Design the toothed shaft that drives a servo's output wheel: 43 teeth of module 0.4, shifted inward by 0.4 module, 11.2 mm away, with 228 N on the teeth at stall. Heights count from the thrust face of the lower bush. Both bushes have 2.0 mm bores; the lower reaches down to -1.85, the upper from 10.1 to 12.8. Between them the shaft also serves as the axle of a separate fast gear, bore 2.01 mm, at 0.05 to 2.8, which turns up to 3,700 rpm faster than the shaft; the output wheel's teeth lie at 3.1 to 7.1, and a 15.36 mm wheel, 2.2 mm thick, has to be fixed on the shaft at 7.5 to 9.7 and brings in about 0.66 N m, with 88 N at its rim. The train needs about 3.3:1 here, and 50,000 shafts a year.

With 43 teeth on the wheel, 13 teeth give 3.31:1 and fit the 11.2 mm centre distance. The axle is the critical place. The lower bush carries about 142 N, and its middle is 3.8 mm from where the teeth's collar begins, so a 1.98 mm journal bends with some 700 MPa. Soft steel would yield. I turn teeth and axle in one piece from 42CrMo4, hob it, harden it and grind the journals, with a 0.2 mm fillet at each collar.

The teeth are shifted outward by 0.4 module, which thickens their roots. Over the top 2.2 mm they are turned down to 5.5 mm and become a splined stub, so the wheel is driven by the teeth themselves and sits against a shoulder. Plain 3 mm collars, 0.2 mm high, keep the tooth ends off the bronze above and off the fast gear below.

CAD program (FreeCAD, mm):

```python
"""Third pinion. Its lower end stands on z = 0, which is 1.75 mm below the lower bush's thrust face.

The Z_ heights count from the servo's base, where that thrust face lies at 21.9.
"""

import math
import FreeCAD as App
import Part
from FreeCAD import Vector

Z_DECK = 20.0
STAGE_4 = (0.4, 13, 43)
PRESSURE_ANGLE = 20
SHIFT = 0.4  # pinions out, wheels in
BACKLASH = 0.015  # off the teeth of the pinions and the output gear
TOOTH_CHAMFER = 0.15
END_PLAY = 0.05
STACK_PLAY = 0.2  # between the upper collar and the upper bush, for the tolerances of the two mouldings that hold the bushes


def pinion_d(stage):
    return stage[0] * (stage[1] + 2 + 2 * SHIFT)


AXLE_D, AXLE_CHAMFER, AXLE_FILLET = 1.98, 0.2, 0.2
THRUST_D, THRUST_H = 3.0, 0.2  # plain collars keep the ends of the teeth off the bronze
BUSH_D = 3.6
BUSH_FLANGE_H = 0.3
PILOT_H = 0.2
COVER_BUSH = (BUSH_D, 2.4, BUSH_FLANGE_H)
DECK_T = 1.4
Z_FLOOR = Z_DECK + DECK_T
FACE_3 = 2.2
PINION_1_L = 2.75
PINION_3_L = 6.65
STUB_PRESS = 0.03
LARGE_STUB = (5.5, 4.8, 0.78, STUB_PRESS)
Z_GEAR_1 = Z_FLOOR + BUSH_FLANGE_H + END_PLAY
Z_PINION_1 = Z_GEAR_1 + PILOT_H
Z_COLLAR_3 = Z_PINION_1 + PINION_1_L + END_PLAY
Z_PINION_3 = Z_COLLAR_3 + THRUST_H
Z_GEAR_TOP = Z_PINION_3 + PINION_3_L
Z_COVER_BUSH = Z_GEAR_TOP + THRUST_H + STACK_PLAY + BUSH_FLANGE_H
AXLE_SUNK = 0.15  # from the upper bush's end, and from the underside of the lower bush's seat (0.1 inside that bush)
Z_AXLE_3 = Z_DECK + AXLE_SUNK
Z_AXLE_TOP = Z_COVER_BUSH + COVER_BUSH[1] - AXLE_SUNK
UNIT_GAP = 0.02  # an edge this near to a collar's inner corner is the one to fillet


def toothed(module, teeth, shift, backlash=BACKLASH):
    """Involute teeth, the first on +X. They run a little past the tip circle, which the blank gives."""
    alpha = math.radians(PRESSURE_ANGLE)
    pitch_r = module * teeth / 2
    base_r = pitch_r * math.cos(alpha)
    root_r, over_r = pitch_r + module * (shift - 1.25), pitch_r + module * (shift + 1.05)
    thickness = module * (math.pi / 2 + 2 * shift * math.tan(alpha)) - backlash

    def polar(r, angle):
        return Vector(r * math.cos(angle), r * math.sin(angle), 0)

    def flank(r, side, at=None, turn=0):
        roll = math.acos(min(base_r / r, 1))
        half = thickness / (2 * pitch_r) + math.tan(alpha) - alpha - math.tan(roll) + roll
        return polar(at or r, side * half + turn)

    start_r = max(base_r, root_r)
    radii = [start_r + (over_r - start_r) * (k / 4) ** 1.5 for k in range(5)]
    step = 360 / teeth
    flanks = []
    for side in (-1, 1):
        curve = Part.BSplineCurve()
        curve.interpolate([flank(r, side) for r in radii])
        flanks.append(curve.toShape())
    tooth = [flanks[0], Part.makeLine(flank(over_r, -1), flank(over_r, 1)), flanks[1]]
    if root_r < base_r:
        tooth = [Part.makeLine(flank(start_r, -1, root_r), flank(start_r, -1)), *tooth,
                 Part.makeLine(flank(start_r, 1), flank(start_r, 1, root_r))]
    tooth.append(Part.Arc(
        flank(start_r, 1, root_r), polar(root_r, math.radians(step / 2)),
        flank(start_r, -1, root_r, math.radians(step))).toShape())
    edges = [edge.rotated(Vector(0, 0, 0), Vector(0, 0, 1), k * step) for k in range(teeth) for edge in tooth]
    return Part.Face(Part.Wire(edges))


def pinion_profile(stage, length, stub_d, stub_l):
    """Outside of a pinion's blank as (radius, z), from the stub's end up."""
    tip_r, c = pinion_d(stage) / 2, TOOTH_CHAMFER
    return [(stub_d / 2 - c, 0), (stub_d / 2, c), (stub_d / 2, stub_l), (tip_r, stub_l), (tip_r, length - c), (tip_r - c, length)]


def shaft_profile(z_end, z_collar, z_teeth, teeth):
    """Outside of a pinion on its axle as (radius, z), from the lower end up: journal, collar, teeth, collar, journal."""
    r, collar_r, c, z_top = AXLE_D / 2, THRUST_D / 2, AXLE_CHAMFER, Z_GEAR_TOP + THRUST_H
    outside = [(r - c, z_end), (r, z_end + c), (r, z_collar), (collar_r, z_collar), (collar_r, z_teeth), *[(x, z_teeth + z) for x, z in teeth],
               (collar_r, Z_GEAR_TOP), (collar_r, z_top), (r, z_top), (r, Z_AXLE_TOP - c), (r - c, Z_AXLE_TOP)]
    return [(x, z - z_end) for x, z in outside]


def third_profile():
    stub_up = [(r, PINION_3_L - z) for r, z in reversed(pinion_profile(STAGE_4, PINION_3_L, LARGE_STUB[0], FACE_3))]
    return shaft_profile(Z_AXLE_3, Z_COLLAR_3, Z_PINION_3, stub_up)


stage = STAGE_4
outside = third_profile()

length, corners = outside[-1][1], (outside[2], outside[-3])

# The half profile lies on -X, so that the seam of the blank falls in a gap between two teeth
half = [Vector(-r, 0, z) for r, z in [(0, 0), *outside, (0, length), (0, 0)]]
blank = Part.Face(Part.makePolygon(half)).revolve(Vector(0, 0, 0), Vector(0, 0, 1), 360)
inner_edges = [e for e in blank.Edges if isinstance(e.Curve, Part.Circle)
               and any(math.dist((e.Curve.Radius, e.Curve.Center.z), corner) < UNIT_GAP for corner in corners)]
blank = blank.makeFillet(AXLE_FILLET, inner_edges)

result = blank.common(toothed(stage[0], stage[1], SHIFT).extrude(Vector(0, 0, length)))
Part.show(result)
```
